This plate closes the front of a sprue picker's sliding beam and carries the arm's shoulder. Sizes are from the shoulder axis, seen from the front.

- Bearing: 120 mm outside, 15 mm wide, its outer ring bolted by eight M5 on 105 mm. The inner ring, 80 mm across, turns with the arm, whose disc runs 1 mm ahead of the plate.
- Load: 232 N m of tilt.
- A 2 mm sheet cover slips over the plate. Its outside is 80 mm left, 72 right, 88 up and 70 down, with top radii of 68 left and 14 right. It is open underneath, and its right side ends 61 up.
- Behind: a side wall from 58 to 70 mm right, a floor from 58 to 70 mm down, and a gear housing that must slide 0.3 mm each way along a line at 217° and is greased from the front.
- Two rails, 40 mm above and below, stand on the side wall. Their carriages must not run off. A fixed plate passes 86 mm right.
- A switch 64 mm up watches the disc.
- A second switch, for cams on the disc's rim, stands on the plate's front 81 mm from the axis, 10.5° below right. Two M3 hold its foot, and its cable goes back through the plate.
- 150 a year.

The bearing sets the thickness. Its seat is 15 mm deep, and the 10 mm behind it forms a shoulder that takes the eight M5 threads. A tilt of 232 N m puts about 4 × 232 / (8 × 0.105) = 1.1 kN on the most loaded screw. The shoulder's bore is 92 mm, so it touches only the outer ring.

I mill the plate from 25 mm 6061 aluminium and anodise it. Its outline follows the cover with 0.2 mm of gap, so the plate also holds the cover's shape.

On the right a lip 4 mm thick reaches out to 84 mm. It stands in front of the carriages and keeps them on the rails, and clears the fixed plate by 2 mm.

Two 5 mm dowels locate the side wall, so bearing and rails stay square after a rebuild. Two more stand in the back face and guide the gear housing while it is set. The switch that watches the disc screws into a fine thread in the plate's back half. The one for the cams stands on the lip, which takes its two M3 threads.

The model, in build123d:

```python
"""Front plate."""

import functools
import math
from dataclasses import dataclass
from build123d import *

X = Vector(1, 0, 0)
LEAN = 10.5
PLATE = 12
SHEET = 2
SIDE_Y, FAR_Y, FLOOR_Z, TOP_Z, TOP_R, FAR_R, SKIRT_Z = -80, 72, -70, 88, 68, 14, 61
FRONT_T, LIP_T, LIP_Y, LIP_TOP, OIL_NOTCH = 25, 4, 84, 53, (82, -51, 7)
WALL_Y = 58  # inside of the side wall
RAIL_Y = WALL_Y + PLATE
DOWEL, DOWEL_L, FRONT_DOWEL_Z = 5, 20, (-52, 12)
RING_D = 120
RING_B = 15
RING_OUT = 105
HOUSING_X = -58
SWITCH_R, SWITCH_ANGLE, SWITCH_FOOT, SWITCH_HOLES = 81, -LEAN, 2.5, (-8.5, -15.5)  # the arm switch, for the cams, stands in the middle of the arc that the arm never reaches
SWITCH_AT = (SWITCH_R * math.cos(math.radians(SWITCH_ANGLE)), SWITCH_R * math.sin(math.radians(SWITCH_ANGLE)))
FREE_R = 64
FREE_M = 5
METRIC = {3: (0.5, 2.5, 3.4, 6.5, 5.5, 2.5), 4: (0.7, 3.3, 4.5, 8, 7, 3), 5: (0.8, 4.2, 5.5, 10, 8.5, 4), 6: (1, 5, 6.6, 11, 10, 5),
          8: (1.25, 6.8, 9, 15, 13, 6), 10: (1.5, 8.5, 11, 18, 16, 8), 12: (1.75, 10.2, 13.5, 20, 18, 10)}
CAP, SUNK, BUTTON, GRUB = "ISO4762", "ISO10642", "ISO7380", "ISO4026"
SUNK_HEAD, DRILL_POINT, LEAD_IN, FIT = 2.24, 140, 0.5, 0.02  # a dowel's hole is FIT under its size in one piece, and FIT over in the other


def arm(r, angle, centre=(0, 0)):
    return centre[0] + r * math.cos(math.radians(angle)), centre[1] + r * math.sin(math.radians(angle))


def circle_of(x, d, angles, centre=(0, 0)):
    return [(x, *arm(d / 2, a, centre)) for a in angles]


def facing(spot, way):
    return Plane(origin=spot, z_dir=way).location


def across(x):
    return Plane.YZ.offset(x)


def spun(profile, axis=Axis.X):
    """A solid of revolution from (place along the axis, diameter) corners."""
    corners = [(a, d / 2, 0) if axis == Axis.X else (d / 2, 0, a) for a, d in profile]
    return Solid.revolve(Face(Wire.make_polygon(corners)), 360, axis)


def block(xs, ys, zs):
    return Solid.make_box(xs[1] - xs[0], ys[1] - ys[0], zs[1] - zs[0], Plane((xs[0], ys[0], zs[0])))


def sink(spots, way, profile):
    """Cuts a round hole at each spot: (depth, diameter) corners from the mouth inward."""
    with Locations(*[facing(s, way) for s in spots]):
        add(spun([(profile[0][0], 0), *profile] + [(profile[-1][0], 0)] * (profile[-1][1] > 0), Axis.Z), mode=Mode.SUBTRACT)


def drill(spots, way, d, depth):
    sink(spots, way, [(0, d), (depth, d)])


def seat(spots, way, d, depth):
    """A bored or reamed seat with its lead-in."""
    sink(spots, way, [(0, d + 2 * LEAD_IN), (LEAD_IN, d), (depth, d)])


def point_of(d, angle=DRILL_POINT):
    return d / 2 / math.tan(math.radians(angle / 2))


def tap(spots, way, m, depth, pitch=None):
    """A blind tapped hole, drilled three pitches deeper."""
    core, deep = m - pitch if pitch else METRIC[m][1], depth + 3 * (pitch or METRIC[m][0])
    sink(spots, way, [(0, m), (depth, m), (depth, core), (deep, core), (deep + point_of(core), 0)])


def core_of(d):
    return round(d - 0.15, 1)


def reamed(spots, way, d, depth):
    """A blind hole for a dowel, drilled 1 deeper than it is reamed."""
    core = core_of(d)
    sink(spots, way, [(0, d), (depth, d), (depth, core), (depth + 1, core), (depth + 1 + point_of(core), 0)])


@dataclass
class Screws:
    """A row of like screws: spots on the outer face, the way they point, the thickness that they pass, and whether the heads are let in."""
    kind: str
    m: int
    length: int
    spots: list
    way: Vector
    grip: float
    let_in: bool = False

    @property
    def deep(self):
        return (self.m + 0.5) * self.let_in

    @property
    def thread_depth(self):
        return math.ceil(self.deep + self.length - self.grip + 1.5 * METRIC[self.m][0])

    def at(self, depth):
        return [Vector(s) + self.way * depth for s in self.spots]

    def clear(self, through=None):
        hole, bore, head = METRIC[self.m][2], METRIC[self.m][3], SUNK_HEAD * self.m
        mouth = [(0, head), ((head - hole) / 2, hole)] if self.kind == SUNK else [(0, bore), (self.deep, bore), (self.deep, hole)] if self.let_in else [(0, hole)]
        sink(self.spots, self.way, mouth + [(through or self.grip, hole)])

    def thread(self, through=None):
        if through:
            drill(self.at(self.grip), self.way, self.m, through)
        else:
            tap(self.at(self.grip), self.way, self.m, self.thread_depth)

    def copies(self, frame=Pos()):
        return [frame * facing(s, -self.way) * make_screw(self.kind, self.m, self.length) for s in self.at(self.deep)]

    def bought(self):
        return {"bought": f"{self.kind} M{self.m}x{self.length}", "finish": "blackened steel"}


NOSE_SCREWS = Screws(CAP, 4, 30, [(0, y, FLOOR_Z + PLATE / 2) for y in (-54, 44)], -X, FRONT_T, True)
FRONT_SCREWS = Screws(CAP, 5, 30, [(0, WALL_Y + PLATE / 2, z) for z in (-26, 28, 56)], -X, FRONT_T, True)
FRONT_DOWELS = [(-FRONT_T, WALL_Y + PLATE / 2, z) for z in FRONT_DOWEL_Z]
RING_SCREWS = Screws(CAP, 5, 18, circle_of(-5.4, RING_OUT, [22.5 + 45 * k for k in range(8)]), -X, RING_B - 5.4)
HOUSING_SCREWS = Screws(CAP, 6, 45, [(HOUSING_X, y, z) for y, z in ((47, -47), (47, 47), (-47, 47), (-67, 4))], X, -FRONT_T - HOUSING_X, True)
HOUSING_DOWELS = [(-72, -38), (0, 51)]
GREASE_SCREW = Screws(GRUB, 5, 8, [(0, -59, -54)], -X, 0)
SWITCH_SCREWS = Screws(CAP, 3, 6, [(SWITCH_FOOT, *arm(u, SWITCH_ANGLE + 90, SWITCH_AT)) for u in SWITCH_HOLES], -X, SWITCH_FOOT)  # their heads stay behind the arm as it swings


def beam_section(inset, skirt=SKIRT_Z):
    """The D section of the beam's cover, open underneath: its edges from the near foot over the top."""
    y0, y1, top, r0, r1 = SIDE_Y + inset, FAR_Y - inset, TOP_Z - inset, TOP_R - inset, FAR_R - inset
    near, far = [[arm(r, a, (y, top - r)) for a in angles] for r, y, angles in ((r0, y0 + r0, (180, 135, 90)), (r1, y1 - r1, (90, 45, 0)))]
    return [Edge.make_line((y0, FLOOR_Z), near[0]), Edge.make_three_point_arc(*near), Edge.make_line(near[2], far[0]), Edge.make_three_point_arc(*far), Edge.make_line(far[2], (y1, skirt))]


def hexagon(x0, x1, flats, plane=Plane.YZ):
    return Solid.extrude(plane.offset(x0) * Face(Wire.make_polygon([arm(flats / math.sqrt(3), a) for a in range(0, 360, 60)])), plane.z_dir * (x1 - x0))


@functools.cache
def make_screw(kind, m, length):
    pitch, head, key = METRIC[m][0], METRIC[m][4], METRIC[m][5]
    shank = [(-length, 0), (-length, m - 1.2 * pitch), (0.6 * pitch - length, m)]
    top, key, crown = {CAP: (m, key, [(0, m), (0, head), (0.9 * m, head), (m, head - 0.2 * m)]),
                       SUNK: (0, 0.62 * m, [(-(SUNK_HEAD - 1) * m / 2, m), (0, SUNK_HEAD * m)]),
                       BUTTON: (0.55 * m, 0.62 * m, [(0, m), (0, 1.9 * m), (0.08 * m, 1.9 * m), (0.3 * m, 1.6 * m), (0.47 * m, 1.15 * m), (0.55 * m, 0.78 * m)]),
                       GRUB: (0, m / 2, [(0, m)])}[kind]
    with BuildPart() as screw:
        add(spun([*shank, *crown, (top, 0)], Axis.Z))
        add(hexagon(top - (0.5 if kind in (CAP, GRUB) else 0.4) * m, top, key, Plane.XY), mode=Mode.SUBTRACT)
    return screw.part


with BuildPart() as plate:
    section = beam_section(SHEET + 0.2, FLOOR_Z)
    with BuildSketch(across(0)):
        add(Face(Wire([*section, Edge.make_line(section[-1] @ 1, section[0] @ 0)])))
    extrude(amount=-FRONT_T)
    add(block((-LIP_T, 0), (WALL_Y, LIP_Y), (FLOOR_Z, LIP_TOP)))  # keeps the carriages on the rails
    fillet([e for e in plate.edges().filter_by(Axis.X) if abs(e.center().Z - LIP_TOP) < 0.01 and e.center().Y < RAIL_Y], 7.5)
    with BuildSketch(across(0)):  # the lower carriages are oiled through this notch
        with Locations(OIL_NOTCH[:2]):
            SlotCenterPoint((LIP_T, 0), (0, 0), OIL_NOTCH[2])
    extrude(amount=-LIP_T, mode=Mode.SUBTRACT)
    seat([(0, 0, 0)], -X, RING_D, RING_B)
    drill([(0, 0, 0)], -X, 92, FRONT_T)
    for row in (NOSE_SCREWS, FRONT_SCREWS):
        row.clear()
    RING_SCREWS.thread(FRONT_T - RING_B)
    HOUSING_SCREWS.thread(FRONT_T)
    GREASE_SCREW.thread(FRONT_T)
    SWITCH_SCREWS.thread(LIP_T)
    drill([(0, *at) for at in HOUSING_DOWELS], -X, DOWEL - FIT, FRONT_T)
    reamed(FRONT_DOWELS, X, DOWEL - FIT, DOWEL_L / 2 + 1)
    drill([(0, *SWITCH_AT)], -X, 4.2, LIP_T)  # the arm switch's cable
    sink([(0, 0, FREE_R)], -X, [(0, METRIC[FREE_M][2]), (FRONT_T / 2, METRIC[FREE_M][2]), (FRONT_T / 2, FREE_M), (FRONT_T, FREE_M)])  # M5x0.5 for the area switch

result = plate.part
```
